- Joins a piston rod to a small gripper's cam and centres it, while the cam stays free to turn by hand.
- Datum: the cam's underside, on the piston's axis.
- Cam: bore 4 H6, 9.3 mm high, with a 0.3 mm chamfer at its lower mouth. End float should be about 0.02 mm once everything is tight.
- Piston rod: 6 mm, its end face 2.5 mm below the datum, with an M3 thread. It moves in a 6.2 mm hole that runs up to the datum.
- Above the cam: a hardened washer, 3.06 × 6 × 1 mm, and an M3 × 16 screw tightened to about 1.3 N m, which clamps this part against the rod.
- Working load: up to 100 N along the axis.
- Dry surroundings, 0 to 50 °C, light grease. 800 needed a year.

The screw's preload governs, not the 100 N: 1.3 N m / (0.2 × 3 mm) is about 2.2 kN. It passes through a thin ring, 3.99 mm outside and 3.1 mm inside, so 2,200 N / 4.95 mm² = 440 MPa. That calls for a hardened steel. Stainless 420 is turned from bar, hardened, and ground on shank, shoulder and end.

The preload shortens the shank by 440 / 200,000 × 9.34 = 0.02 mm. The shank is therefore 9.34 mm long: 9.3 for the cam, 0.02 for float and 0.02 for the squeeze. Its end stays square so that the washer bears on the whole ring.

The collar is 5.9 mm across, 0.15 mm a side inside the hole, and 2.5 mm high to meet the rod. A 0.2 mm radius at its root eases the corner and fits inside the cam's 0.3 mm chamfer.

The model, in CadQuery:

```python
"""Coupling sleeve, shank up. Its origin is the middle of the collar's lower face, 2.5 mm below the cam's underside."""

import cadquery as cq

EDGE = 0.2  # edge break
CAM_H = 9.3
CAM_BORE = 4
SLEEVE_D = CAM_BORE - 0.01  # ground: it centres the cam, and with it the grip
SLEEVE_BORE, SLEEVE_ROOT = 3.1, 0.2
CAM_FLOAT = 0.02  # the cam's, between collar and washer, so that it stays free to turn
SLEEVE_SQUEEZE = 0.02  # the screw's 2.2 kN shortens the shank by this
SLEEVE_SHANK = CAM_H + CAM_FLOAT + SLEEVE_SQUEEZE
COLLAR_D, COLLAR_H = 5.9, 2.5

sleeve = (
    cq.Workplane("XY")
    .circle(COLLAR_D / 2)
    .extrude(COLLAR_H)
    .edges("%CIRCLE")
    .chamfer(EDGE)
    # The shank's end is left square, so that the washer has the whole ring to stand on
    .faces(">Z")
    .workplane()
    .circle(SLEEVE_D / 2)
    .extrude(SLEEVE_SHANK)
    .edges(cq.selectors.RadiusNthSelector(0))
    .edges("<Z")
    .fillet(SLEEVE_ROOT)
    .faces(">Z")
    .workplane()
    .hole(SLEEVE_BORE)
)

result = sleeve
```
